- Sits on the end of a rocking shaft and swings the needle frame of a sewing machine back and forth.
- Datum: the end of the 8 mm shaft and its axis. The end has a 0.5 mm chamfer. The shaft has a flat, 0.5 mm deep and 6 mm long, with its middle 4.5 mm from the end, on the side toward the crank's throw.
- The frame has an upright slot, 5 mm wide, in a web 6 mm thick. The web's near face is 3.5 mm in front of the shaft's end.
- Throw: 4.1 mm. The shaft rocks up to 29 degrees, 2,500 times a minute, and the crank slides in the slot with little play.
- 30 N at the needle, 232 mm below the frame's pivot, gives 72 N at the slot, 96 mm below it.
- On one side the needle bar's clamp passes about 8.8 mm from the shaft's axis.
- Little oil gets there. 2,000 a year.

With a throw of only 4.1 mm, a 5 mm pin overlaps the end of an 8 mm shaft. The pin must therefore stand in front of the shaft, on a closed web. The crank is a short cup with a 9 mm deep bore, a 3 mm web and the pin on its outside, all turned from one bar; the pin is turned in jaws bored off centre.

The pin is 4.96 mm thick and 6 mm long. A gap of 0.5 mm separates the crank from the frame, and the pin's 0.5 mm root radius lies in it, outside the slot. Bending at the root is small: 72 N x 3.25 mm / 12 mm³ = 20 N/mm². Wear matters more, since the pin slides at every stitch with little oil. It is of 42CrMo4, nitrided and ground.

The cup is 16 mm in diameter, which leaves 0.8 mm to the passing clamp and a 4 mm wall for an M4 set screw. The screw bears on the shaft's flat and so fixes the crank's angle.

The part in CadQuery (millimetres):

```python
"""Rock crank. z = 0 is the web's outer face, 3 mm in front of the shaft's end; z runs toward the shaft, and the throw is along +x."""

import cadquery as cq

PLAY = 0.04  # comes off a shaft that runs or slides in its bore
HARD_ROOT = 0.5  # the radius in the inside corners of hardened pieces
SMALL_D = 8
PIN_LEAD = 0.3
ROCK_THROW = 4.1
ROCK_HUB, ROCK_WEB = 12, 3
ROCK_CRANK_SCREW = (4, 7.5, 0)


def journal(d, length, lead=PIN_LEAD):
    """A pin that stands on a face at z = 0, with a round root and a lead-in."""
    r, foot = d / 2, d / 2 + HARD_ROOT + 0.1
    return (
        cq.Workplane("XZ")
        .moveTo(0, -1)
        .lineTo(foot, -1)
        .lineTo(foot, 0)
        .lineTo(r + HARD_ROOT, 0)
        .tangentArcPoint((r, HARD_ROOT), relative=False)
        .lineTo(r, length - lead)
        .lineTo(r - lead, length)
        .lineTo(0, length)
        .close()
        .revolve(360, (0, 0, 0), (0, 1, 0))
    )


def side_hole(d, z, turn, reach=45):
    """A radial hole from the z axis outward, for a set screw."""
    return (
        cq.Workplane("YZ", origin=(0, 0, z))
        .circle(d / 2)
        .extrude(reach)
        .rotate((0, 0, 0), (0, 0, 1), turn)
    )


socket = (
    cq.Workplane("XY", origin=(0, 0, ROCK_WEB))
    .circle(SMALL_D / 2)
    .extrude(ROCK_HUB - ROCK_WEB)
    .faces("<Z")
    .edges()
    .fillet(HARD_ROOT)
)
pin = journal(5 - PLAY, 6).rotate((0, 0, 0), (1, 0, 0), 180).translate((ROCK_THROW, 0, 0))

crank = (
    cq.Workplane("XY")
    .circle(8)
    .extrude(ROCK_HUB)
    .cut(socket)
    .union(pin)
    .cut(side_hole(*ROCK_CRANK_SCREW))
)

result = crank
```
